Front half of a guide robot's head: crown, chin and the frame for a glossy face panel. Heights from the floor, depths ahead of the neck axis.

Skin (height: half width / front): 1427: 38/60; 1446: 60/82; 1470: 67/87; 1510: 74/90; 1545: 76/90; domed to 1630. Ear covers lie on flat sides, from 57.5 out at 1445 to 68.5 at 1592. The rear half meets you at depth 6.

- Face panel, 3 thick, flush, glued: a round U with its lowest point at 1444 and upper corners about 55 out near 1570; its brow, of radius 105, dips to 1556. Two bosses of its own, at ±20, 1480, are screwed to the head plate and hold the chin.
- Camera bezel: ellipse 73.9 × 29.9, middle at 1589, glued, its face 0.6 below the skin.
- Head plate: front face at 27, M3 clearance holes at ±57.5, 1560, screws from behind.
- Microphone bar, 40 × 10, inside the chin at depth 39: four ports 10 apart.
- Neck: 40 across.

Indoors, handled by visitors. 100 a year.

Face panel and camera bezel are glued in, so this shell has to locate both. Round the face opening I set a ledge, 3 mm wide and 1.5 thick, that begins 3 mm below the skin. The panel lies on it and ends flush. The bezel goes into a plain elliptical hole, 18 mm above the lowest point of the brow. The hole has no stop, so a jig must hold the bezel at its depth while the glue sets. The hole is 74.5 × 30.5, which leaves a gap of 0.3 mm round the bezel, so the jig centres it too. A hole of 74 × 30 would leave only 0.05 mm; paint and the moulding's tolerance would use that up, and the bezel wouldn't go in.

It is moulded in ABS and painted, with a 3 mm wall that thins to 2 at the flat sides under the ear covers. Draft is 1°, and the edge stands 0.3 mm back from the seam with the rear half.

Two bosses take the screws from the head plate. Bought stand-offs, 25 mm long, cover most of the distance, so the bosses stay short and don't mark the skin.

Sound enters through four 1 mm holes in the chin, where they are hard to see. They run across the mould's opening direction, so they are drilled afterwards, which is cheaper than a slide.

The part in CadQuery (millimetres):

```python
"""Visor. The front of the head: crown, chin, and the frame round the face."""

import math
import cadquery as cq

HEIGHT = 1630
WALL = 3
SEAM = 0.3
TAPPING_PILOT = 2.3
DRAFT = 1
STUD_D = 6
TAPER = math.tan(math.radians(DRAFT))  # flanks, seams and undersides of these covers lean by so much
PILLARS = {"Visor": 25}  # lengths of the stand-offs behind these covers
NECK_D = 40
HEAD_UPRIGHT_Y = -27
HEAD_CAMERA_Z = 1589
HEAD_SEAM_Y = -6
VISOR_SCREWS = ((-57.5, 1560), (57.5, 1560))
MICROPHONE_Y = -39
MICROPHONE_X = (-15, -5, 5, 15)
PORT_D = 1
EAR_LINE = ((57.5, 1445), (68.5, 1592))
HEAD = [(1427, 38, -60, 36, 2.4), (1433, 51, -73, 45, 2.5), (1446, 60, -82, 56, 2.6), (1470, 67, -87, 71, 2.6), (1510, 74, -90, 87, 2.5), (1545, 76, -90, 92, 2.4),
        (HEIGHT, 76, -90, 92, 2.4)]  # z, half width, y0, y1, n
FACE_BOTTOM, FACE_SIDE = (0, 1529, 85), ((20.5, 1475.5, 28), (48, 1590, 5))  # arcs (x, z, r) of its edge, drawn at FACE_Y
CROWN, FOREHEAD_WINDOW, FACE_Y, BROW_Z, BROW_R, NECK_HOLE = 70, (74, 30), -68, 1556, 105, NECK_D + 12


def belt(y, wheels, grow=0):
    """Arcs and tangents counter-clockwise round circles (x, z, r), in the upright plane at y."""
    lines = []
    for (ax, az, ar), (bx, bz, br) in zip(wheels, wheels[1:] + wheels[:1]):
        turn = math.atan2(bz - az, bx - ax) - math.acos((ar - br) / math.hypot(bx - ax, bz - az))
        c, s = math.cos(turn), math.sin(turn)
        lines.append(((ax + c * (ar + grow), az + s * (ar + grow)), (bx + c * (br + grow), bz + s * (br + grow))))
    path = cq.Workplane("XZ", origin=(0, y, 0)).moveTo(*lines[0][0]).lineTo(*lines[0][1])
    for start, end in lines[1:]:
        path = path.tangentArcPoint(start, relative=False).lineTo(*end)
    return path.tangentArcPoint(lines[0][0], relative=False).close().val()


def section(z, half, y0, y1, n):
    """The level outline at z: half wide to each side at the seam, y0 to y1 deep. n: 2 is an ellipse, 6 nearly square. Both sides of the seam have a mould's draft."""
    edges = []
    for deep in (y1 - HEAD_SEAM_Y, y0 - HEAD_SEAM_Y):
        turns = [k * math.pi / 400 for k in range(401)]
        rise = [abs(math.sin(t)) ** (2 / n) if 0 < k < 400 else 0 for k, t in enumerate(turns)]
        fine = [((half - abs(deep) * r * TAPER) * math.copysign(abs(math.cos(t)) ** (2 / n), math.cos(t)), HEAD_SEAM_Y + deep * r) for t, r in zip(turns, rise)]
        run = [0]
        for a, b in zip(fine, fine[1:]):
            run.append(run[-1] + math.dist(a, b))
        points = [fine[0]]
        for k in range(1, 14):
            s = run[-1] * k / 14
            i = sum(r <= s for r in run) - 1
            t = (s - run[i]) / (run[i + 1] - run[i])
            points.append([p + (q - p) * t for p, q in zip(fine[i], fine[i + 1])])
        points.append(fine[-1])
        ways = [cq.Vector(-TAPER, math.copysign(1, way * deep), 0) * (run[-1] / 14) for way in (1, -1)]
        edges.append(cq.Edge.makeSpline([cq.Vector(p[0], p[1], z) for p in points], tangents=ways, parameters=list(range(15)), scale=False))
    return cq.Wire.assembleEdges(edges)


def closing(row, depth):
    """Rows that close the top over depth, as a dome."""
    z, half, y0, y1, n = row
    return [(z - depth * (1 - math.sqrt(1 - f * f)), half * f, HEAD_SEAM_Y + (y0 - HEAD_SEAM_Y) * f, HEAD_SEAM_Y + (y1 - HEAD_SEAM_Y) * f, n)
            for f in (1, 0.99, 0.97, 0.93, 0.87, 0.8, 0.7, 0.6, 0.5, 0.4, 0.3, 0.2, 0.12)]


def evened(rows, step):
    """Rows at even steps, on curves that pass through the given ones and never overshoot them."""
    steps = [math.hypot(b[0] - a[0], max(abs(v - u) for u, v in zip(a[1:4], b[1:4]))) for a, b in zip(rows, rows[1:])]
    rates = [[(v - u) / h for u, v in zip(a, b)] for a, b, h in zip(rows, rows[1:], steps)]
    slopes = [rates[0], *([2 * p * q / (p + q) if p * q > 0 else 0 for p, q in zip(a, b)] for a, b in zip(rates, rates[1:])), rates[-1]]
    out, count = [], min(max(round(sum(steps) / step), 6), 44)
    for i in range(count):
        s, k = i * sum(steps) / (count - 1), 0
        while k < len(steps) - 1 and s > steps[k]:
            s, k = s - steps[k], k + 1
        t, h = s / steps[k], steps[k]
        out.append([(1 + 2 * t) * (1 - t) ** 2 * a + t * (1 - t) ** 2 * h * p + t * t * (3 - 2 * t) * b + t * t * (t - 1) * h * q
                    for a, b, p, q in zip(rows[k], rows[k + 1], slopes[k], slopes[k + 1])])
    return out


def skin(inset):
    """A smooth solid along z through the rows of HEAD, or the room that lies inset behind its surface."""
    def slope(k, i):
        a, b = HEAD[max(k - 1, 0)], HEAD[min(k + 1, len(HEAD) - 1)]
        return (b[i] - a[i]) / (b[0] - a[0])

    rows = [(r[0], *(r[i] + inset * math.hypot(1, slope(k, i)) * (1 if i == 2 else -1) for i in (1, 2, 3)), r[4]) for k, r in enumerate(HEAD)]
    chin = (rows[0][0] + inset, *rows[0][1:])
    crown = (rows[-1][0] - inset, *rows[-1][1:])
    rows = [chin, *rows[1:-1], *closing(crown, CROWN - inset)]
    return cq.Solid.makeLoft([section(*r) for r in evened(rows, 9)])


def drafted(corners_at):
    """A solid through the corners (x, z) of corners_at(0) in the plane of the seam, and corners_at(d) to each side of it, d being what the draft gives there."""
    return cq.Solid.makeLoft([
        cq.Wire.makePolygon([cq.Vector(x, HEAD_SEAM_Y + y, z) for x, z in corners_at(abs(y) * TAPER)], close=True)
        for y in (-150, 0, 150)
    ], True)


def head_form(inset=0):
    def corners(d):
        low, high = HEAD[0][0] + inset + 0.05 + d, HEIGHT - inset - 0.6 - d
        return [(-150, low), (150, low), (150, high), (-150, high)]

    return skin(inset).intersect(drafted(corners))


def between_ears(inset):
    (x0, z0), (x1, z1) = EAR_LINE
    low, high = (x0 - inset + (x1 - x0) * (z - z0) / (z1 - z0) for z in (1400, 1650))
    return drafted(lambda d: [(low - d, 1400), (high - d, 1650), (d - high, 1650), (d - low, 1400)])


def face_window(grow):
    """The face: upright sides that close in a round U, and a brow that dips in the middle.
    It narrows toward an upright line behind, so that its sides cut the rounded skin squarely."""
    wheels = [FACE_BOTTOM, *FACE_SIDE, *((-x, z, r) for x, z, r in reversed(FACE_SIDE))]
    apex, ahead = 20, 30
    wires = []
    for y in (apex - 50, FACE_Y - ahead):
        narrowed = cq.Matrix([[(apex - y) / (apex - FACE_Y), 0, 0, 0], [0, 1, 0, 0], [0, 0, 1, 0]])
        wires.append(belt(y, wheels, grow).transformGeometry(narrowed))
    brow = cq.Solid.makeCone(BROW_R - grow + 80 * TAPER, BROW_R - grow, 80, cq.Vector(0, -20, BROW_Z + BROW_R), cq.Vector(0, -1, 0))
    return cq.Solid.makeLoft(wires, True).cut(brow)


def posts(y, d, length, draft):
    """Round bosses on the lines of the screws, that end at y and run forward."""
    return cq.Compound.makeCompound([
        cq.Solid.makeCone(d / 2 + length * math.tan(math.radians(draft)), d / 2, length, cq.Vector(x, y - length, z), cq.Vector(0, 1, 0))
        for x, z in VISOR_SCREWS
    ])


room = head_form(WALL)

# the shell of the head, ahead of the seam
neck = cq.Workplane("XY", origin=(0, HEAD_SEAM_Y, HEAD[0][0] - 1)).circle(NECK_HOLE / 2).extrude(WALL + 2.5)
ahead_of_seam = cq.Workplane("XZ", origin=(0, HEAD_SEAM_Y - SEAM, 1525)).rect(200, 250).extrude(120)
visor = (
    cq.Workplane(obj=head_form().intersect(between_ears(0)))
    .cut(room.intersect(between_ears(2)), clean=False)
    .cut(neck, clean=False)
    .intersect(ahead_of_seam, clean=False)
)

# a ledge for the face
ledge = face_window(3).intersect(head_form(1.5).cut(head_form(WALL + 1.5)))
visor = (
    visor.union(ledge, clean=False)
    .cut(face_window(0).cut(room), clean=False)
    .cut(face_window(-3), clean=False)
)

# leaves 0.3 round the camera bezel, for paint and the moulding's tolerance
forehead_window = (
    cq.Workplane("XZ", origin=(0, -40, HEAD_CAMERA_Z))
    .ellipse(FOREHEAD_WINDOW[0] / 2 + 0.25, FOREHEAD_WINDOW[1] / 2 + 0.25)
    .extrude(70)
)
visor = visor.cut(forehead_window, clean=False)

# moulded bosses for the stand-offs, and their holes
stud_y = HEAD_UPRIGHT_Y - PILLARS["Visor"]
studs = posts(stud_y, STUD_D, 28, DRAFT).intersect(head_form(WALL - 1))
pilots = posts(stud_y + 1, TAPPING_PILOT + 0.15, 29, -0.6).intersect(head_form(WALL - 0.3))
visor = visor.union(studs, clean=False).cut(pilots, clean=False)

# microphone ports, on the floor of the chin, which leans by the draft
chin_floor = cq.Plane(cq.Location(cq.Vector(0, HEAD_SEAM_Y, HEAD[0][0] + WALL + 0.05), cq.Vector(1, 0, 0), -DRAFT))
ports = (
    cq.Workplane(chin_floor)
    .workplane(offset=-WALL - 0.5)
    .pushPoints([(x, MICROPHONE_Y - HEAD_SEAM_Y) for x in MICROPHONE_X])
    .circle(PORT_D / 2)
    .extrude(WALL + 1)
)
visor = visor.cut(ports, clean=False)

result = visor
```
